The fixed foot of a robot arm stands on a flat plate with four M10 threads at 45° on a 180 mm circle. Its top face, 75.2 mm above the plate, receives the first joint: a 125.98 mm spigot, 12.5 mm long, under a 149 mm barrel, held by eight radial M5 screws 6.5 mm below the face. It must bear 430 N m of tipping and 459 N m of twist without slipping. A cable socket with an M20 x 1.5 thread enters from the rear, 38 mm above the plate, and its wires run up through the middle. The hall is dusty; 50 are made a year.

The shape is a short hollow cone with a boss, which suits a sand casting in A356 at this number. It is cast foot up. The inside narrows from 136 mm at the foot to 118 mm at the top, so the sand draws out freely.

The foot is 203 mm across. Four 24 mm wide notches, milled down to a 14 mm thick flange, give the M10 heads flat seats and room for a key.

At the top the neck is 148 mm across with a 126 H7 socket, leaving an 11 mm wall. The close fit lets the eight screws pull the wall onto the spigot: 8 x 7 kN x 0.15 x 0.063 m = 529 N m of friction, above the 459 N m twist. Twist with tipping is to be tested. The socket is 13 mm deep, so the spigot's shoulder seats first.

The rear boss gives the cable socket a flat face and a full thread.

The holes are drilled after casting; without them the foot could be neither bolted down nor joined to the first joint, and the cable socket would have no seat. Four 11 mm holes go through the flange, in the middle of the notches on the 180 mm circle. Eight radial 5.5 mm holes go through the neck, 6.5 mm below the top face, 45° apart and the first 22.5° from the rear, countersunk at 90° to 11.6 mm. An 18.5 mm hole goes through the rear boss and the wall, 38 mm above the plate, and is tapped M20 x 1.5 to a depth of 33 mm.

The part in CadQuery (millimetres):

```python
"""Arm base."""

import cadquery as cq

SHOULDER_HIGH = 165.2
ARM_BASE_D, ARM_BASE_PCD, ARM_BASE_FOOT, ARM_BASE_NOTCH, ARM_INLET_Z = 203, 180, 14, 24, 38
ARM_BASE_ROOM = (136, 118)
SEAM_OUTER, SEAM_BORE, SEAM_DEPTH = 148, 126, 12.5
SEAM_BACK = 6.5  # from the socket's face to the screws
SEAM_COUNT = 8
LARGE_NOSE = 90  # to the face of the next link
ARM_BASE_HIGH = SHOULDER_HIGH - LARGE_NOSE
ARM_INLET_R = 97


def arm_base_skin():
    """The cast cone with the boss for the cable's inlet."""
    foot, neck, high = ARM_BASE_D / 2, SEAM_OUTER / 2, ARM_BASE_HIGH
    cone = (
        cq.Workplane("XZ")
        .polyline([
            (ARM_BASE_ROOM[0] / 2, 0), (foot, 0), (foot - 0.6, ARM_BASE_FOOT + 4),
            (neck + 0.3, high - 16), (neck - 0.3, high), (ARM_BASE_ROOM[1] / 2, high),
        ])
        .close()
        .revolve(360, (0, 0), (0, 1))
        .edges("%CIRCLE")
        .filter(lambda e: ARM_BASE_FOOT < e.Center().z < high - 1)
        .fillet(6)
    )
    boss = (
        cq.Workplane("YZ", origin=(-ARM_INLET_R, 0, 0))
        .moveTo(-16, ARM_BASE_FOOT)
        .lineTo(16, ARM_BASE_FOOT)
        .lineTo(15, ARM_INLET_Z)
        .threePointArc((0, ARM_INLET_Z + 15), (-15, ARM_INLET_Z))
        .close()
        .extrude(22)
    )
    return cone.union(boss)


def make_arm_base():
    bore = cq.Workplane(origin=(0, 0, ARM_BASE_HIGH)).circle(SEAM_BORE / 2).extrude(-(SEAM_DEPTH + 0.5))
    notches = (
        cq.Workplane(origin=(0, 0, ARM_BASE_FOOT))
        .polarArray(ARM_BASE_PCD / 2 + 15, 45, 360, 4)
        .slot2D(30 + ARM_BASE_NOTCH, ARM_BASE_NOTCH)
        .extrude(ARM_BASE_HIGH)
    )
    base = arm_base_skin().cut(bore).cut(notches)

    # for the M10 screws, in the middle of the notches
    base = base.cut(
        cq.Workplane(origin=(0, 0, ARM_BASE_FOOT))
        .polarArray(ARM_BASE_PCD / 2, 45, 360, 4)
        .circle(11 / 2)
        .extrude(-(ARM_BASE_FOOT + 0.5))
    )

    # for the countersunk M5 screws that hold the spigot
    r, countersink = 5.5 / 2, 11.6
    depth = (SEAM_OUTER - SEAM_BORE) / 2 + 0.5
    screw = (
        cq.Workplane("XZ", origin=(SEAM_OUTER / 2, 0, ARM_BASE_HIGH - SEAM_BACK))
        .polyline([(1, 0), (1, countersink / 2 + 1), (r - countersink / 2, r), (-depth, r), (-depth, 0)])
        .close()
        .revolve(360, (0, 0), (1, 0))
    )
    for k in range(SEAM_COUNT):
        base = base.cut(screw.rotate((0, 0, 0), (0, 0, 1), (k + 0.5) * 360 / SEAM_COUNT))

    # for the cable socket
    inlet = cq.Workplane("YZ", origin=(-ARM_INLET_R, 0, ARM_INLET_Z))
    socket = inlet.circle(20 / 2).extrude(33).union(inlet.circle(18.5 / 2).extrude(36))
    return base.cut(socket)


result = make_arm_base()
```
